Behind a flush hatch in the back of a robot's skirt sit the fuses. The hatch needs something to lie on and to be screwed to, and that is this part.

Datum: floor and robot centre, rear +y. The skirt is ABS, 4 mm thick. Its outside runs from y = 134 at z = 790 through 99 at z = 890 to 80 at z = 960, with half widths of 156, 123 and 100 mm. The hatch is also 4 mm thick and continues that surface. It measures 160 × 165 mm seen from behind, has 70 mm corners, is centred at z = 887 and has 0.6 mm of gap all round. Its four M4 screws stand at x = ±54.5, z = 887 ± 57, square to the surface.

A hand must get through to the fuses: 110 mm free each way. The hatch is opened a few times a year and may be leaned on. 200 a year.

The frame has to follow a double-curved surface closely, or the hatch will not lie flush. Forming it from ABS sheet, like a patch of the skirt itself, gives that shape directly, and it bonds well to the ABS skirt.

It is a ring 4 mm thick, set 0.15 mm under the skirt's inner face for the adhesive. Outward it laps 12 mm past the hatch's edge, of which 11.4 mm lies on the skirt as bonding land. Inward it makes an 18 mm ledge all round for the hatch. That leaves a window of 124 by 129 mm, enough for the hand.

The screws get threaded inserts melted into 5 mm holes, since bare ABS would wear out with repeated opening. The 4 mm wall is as deep as an M4 insert is long. The window is routed out after forming.

CAD program (build123d, mm):

```python
"""Hatch frame. Bonded inside the skirt; the hatch lies on its ledge."""

import functools
import math
from build123d import *

SIDES = (1, -1)  # left, right
GLUE = 0.15  # bond line
WAIST = 1010
SEAM_Y = -15  # the skirt's halves meet in one plane, so that each leaves its tool
SKIRT_WALL = 4
HEM_RING = 256, -258, 266  # half width, front, back
SKIRT = [(z, half, front, back, SEAM_Y, 2, 2) for z, half, front, back in [
    (0, *HEM_RING), (70, *HEM_RING), (140, *HEM_RING), (240, 255, -257, 262), (360, 247, -254, 247), (500, 227, -241, 217),
    (650, 195, -211, 176), (790, 156, -170, 134), (890, 123, -126, 99), (960, 100, -89, 80), (WAIST, 90, -70, 72), (1035, 88, -65, 70)]]
HATCH_W = 160
HATCH_H = 165
HATCH_R = 70
HATCH_Z = 887
HATCH_LEDGE, HATCH_LAP, HATCH_FRAME_T, HATCH_SCREW_IN = 18, 12, 4, 7  # its frame reaches so far under hatch and skirt


def corners(pitch, middle=(0, 0)):
    return [(middle[0] + i * pitch[0] / 2, middle[1] + j * pitch[1] / 2) for j in (-1, 1) for i in SIDES]


def smoothed(rows, count):
    """Rows at even steps on smooth curves through the given ones."""
    steps = [max(math.dist(a[:2], b[:2]), math.dist(a[2:4], b[2:4]), abs(a[4] - b[4])) for a, b in zip(rows, rows[1:])]
    rates = [[(v - u) / h for u, v in zip(a, b)] for a, b, h in zip(rows, rows[1:], steps)]
    slopes = [rates[0], *([(p * j + q * h) / (h + j) * (p != 0 != q) for p, q in zip(a, b)] for a, b, h, j in zip(rates, rates[1:], steps, steps[1:])), rates[-1]]
    out = []
    for i in range(count):
        s, k = i * sum(steps) / (count - 1), 0
        while k < len(steps) - 1 and s > steps[k]:
            s, k = s - steps[k], k + 1
        t, h = s / steps[k], steps[k]
        out.append([(1 + 2 * t) * (1 - t) ** 2 * a + t * (1 - t) ** 2 * h * p + t * t * (3 - 2 * t) * b + t * t * (t - 1) * h * q for a, b, p, q in zip(rows[k], rows[k + 1], slopes[k], slopes[k + 1])])
    return out


def ring(middle, front, back, left, right, full_front, full_back, count=24):
    """Points round a section, from the back: its front and back points, and its half widths at the middle."""
    points = []
    for k in range(count):
        c, s = math.cos(2 * math.pi * k / count), -math.sin(2 * math.pi * k / count)
        n = full_back if c > 0 else full_front
        r = (abs(c) ** n + abs(s) ** n) ** (-1 / n)
        points.append(middle + ((back if c > 0 else front) - middle) * (abs(c) * r) + Vector((left if s > 0 else right) * s * r, 0, 0))
    return points


def upright_rings(rows, count):
    return [ring(Vector(0, mid, z), Vector(0, front, z), Vector(0, back, z), half, half, nf, nb) for z, half, front, back, mid, nf, nb in smoothed(rows, count)]


def skin(rings, depth):
    """The loft through the rings, or the surface that lies so deep under it."""
    sunk = []
    for i, points in enumerate(rings):
        below, above = rings[max(i - 1, 0)], rings[min(i + 1, len(rings) - 1)]
        moved = [p - (points[(k + 1) % len(points)] - points[k - 1]).cross(above[k] - below[k]).normalized() * depth for k, p in enumerate(points)]
        if i in (0, len(rings) - 1):  # the ends stay flat
            way = (points[0] - points[8]).cross(points[0] - points[16]).normalized()
            level = sum(p.dot(way) for p in moved) / len(moved)
            moved = [p + way * (level - p.dot(way)) for p in moved]
        sunk.append(Wire([Edge.make_spline(moved, periodic=True, parameters=list(range(len(moved) + 1)))]))
    return Solid.make_loft(sunk)


@functools.cache
def skirt_body(depth=0):
    return skin(upright_rings(SKIRT, 20), depth)


def prism(outline, y0, y1):
    """A front view's outline (x, z), drawn out from y0 to y1."""
    return Solid.extrude(Pos(0, y0) * (Plane.XZ * outline), (0, y1 - y0, 0))


def hatch_outline(grow=0):
    with BuildSketch() as outline:
        with Locations((0, HATCH_Z)):
            RectangleRounded(HATCH_W + 2 * grow, HATCH_H + 2 * grow, HATCH_R + grow)
    return outline.face()


def met(body, start, way):
    """The first point and normal that a ray meets on the body."""
    start, way = Vector(start), Vector(way)
    return min(body.find_intersection_points(Axis(start, way)), key=lambda hit: (hit[0] - start).dot(way))


@functools.cache
def on_skirt(point, outward, depth=0):
    """The place on the skirt's surface in line with the point; its z points out, its y up the slope."""
    at, normal = met(skirt_body(depth), Vector(point) + Vector(outward) * 400, -Vector(outward))
    normal *= math.copysign(1, normal.dot(Vector(outward)))
    return Location(Plane(at, x_dir=Vector(0, 0, 1).cross(normal), z_dir=normal))


REAR = (0, 1, 0)
HATCH_SCREW_AT = [on_skirt((x, 0, z), REAR) for x, z in corners(
    [size - 2 * HATCH_R + (HATCH_R - HATCH_SCREW_IN) * math.sqrt(2) for size in (HATCH_W, HATCH_H)], (0, HATCH_Z))]
HATCH_INSERT_AT = [place * Pos(0, 0, -SKIRT_WALL - GLUE) for place in HATCH_SCREW_AT]
HOLE_DEEP = 9


def open_up(holes, depth=HOLE_DEEP):
    for place, d in holes:
        add(place * Solid.make_cylinder(d / 2, depth + 4, Plane.XY.offset(-depth)), mode=Mode.SUBTRACT)


with BuildPart() as frame:
    add(prism(hatch_outline(HATCH_LAP) - hatch_outline(-HATCH_LEDGE), 0, 200))
    add(skirt_body(SKIRT_WALL + GLUE), mode=Mode.INTERSECT)
    add(skirt_body(SKIRT_WALL + GLUE + HATCH_FRAME_T), mode=Mode.SUBTRACT)
    open_up([(place, 5) for place in HATCH_INSERT_AT])

result = frame.part
```
